A spring-applied brake has a fixed plate held at a set distance from its magnet. Between the two lie the friction disc, 5.0 mm thick, and the moving armature, 9.7 mm thick. With the brake closed, 0.2 mm must remain between armature and magnet.

Three identical parts set that distance, 9,000 a year:

- each is clamped between plate and magnet by an M5 screw through its middle, on a 96 mm circle;
- the disc, 85 mm diameter, spins inside that circle and must not touch;
- the armature slides along them in notches that will be cut to suit, and pushes sideways on each with up to 140 N;
- they work dry, at about 118 °C.

Length is what matters here: 0.2 + 9.7 + 5.0 = 14.9 mm, measured after plating. The part is a plain tube, turned and drilled from bar, and faced to that length. Free-cutting steel suits 9,000 small turned parts a year, and the side load of 140 N asks nothing more of it.

The bore is 5.2 mm, close round the M5 screw, so the tube stays on its circle. The outside is 9 mm. It reaches in to 43.5 mm radius, 1 mm clear of the disc, and leaves a wall of 1.9 mm to take the clamping.

Both outer edges have a 0.3 mm chamfer, so that no burr there holds the ends off their seats or catches the armature. The bore has a 0.2 mm chamfer at both ends, since a burr left there by drilling or facing would also hold an end off its seat and widen the 0.2 mm gap: one of 0.05 mm would add a quarter to it. Between the chamfers, each end keeps a flat 1.4 mm wide to take the clamping. Zinc plating all over keeps rust off the surface on which the armature slides.

CAD program (CadQuery, mm):

```python
"""Brake spacer."""

import cadquery as cq

BRAKE_GAP = 0.2
ARMATURE_T = 9.7
DISC_T = 5
SPACER_D = 9
SPACER_BORE = 5.2
SPACER_CHAMFER = 0.3
SPACER_BORE_CHAMFER = 0.2  # keeps the bore's burrs off the seats
SPACER_L = BRAKE_GAP + ARMATURE_T + DISC_T  # as plated; each set is matched to its measured armature and disc, within 0.02


def half_section(*corners):
    """The section (radius, z) of a turned shape."""
    return cq.Workplane("XZ").polyline(corners).close()


def make_brake_spacer():
    a, r, c, e = SPACER_BORE / 2, SPACER_D / 2, SPACER_CHAMFER, SPACER_BORE_CHAMFER
    section = half_section((a + e, 0), (r - c, 0), (r, c), (r, SPACER_L - c), (r - c, SPACER_L), (a + e, SPACER_L), (a, SPACER_L - e), (a, e))
    return section.revolve(360, (0, 0, 0), (0, 1, 0))


result = make_brake_spacer()
```
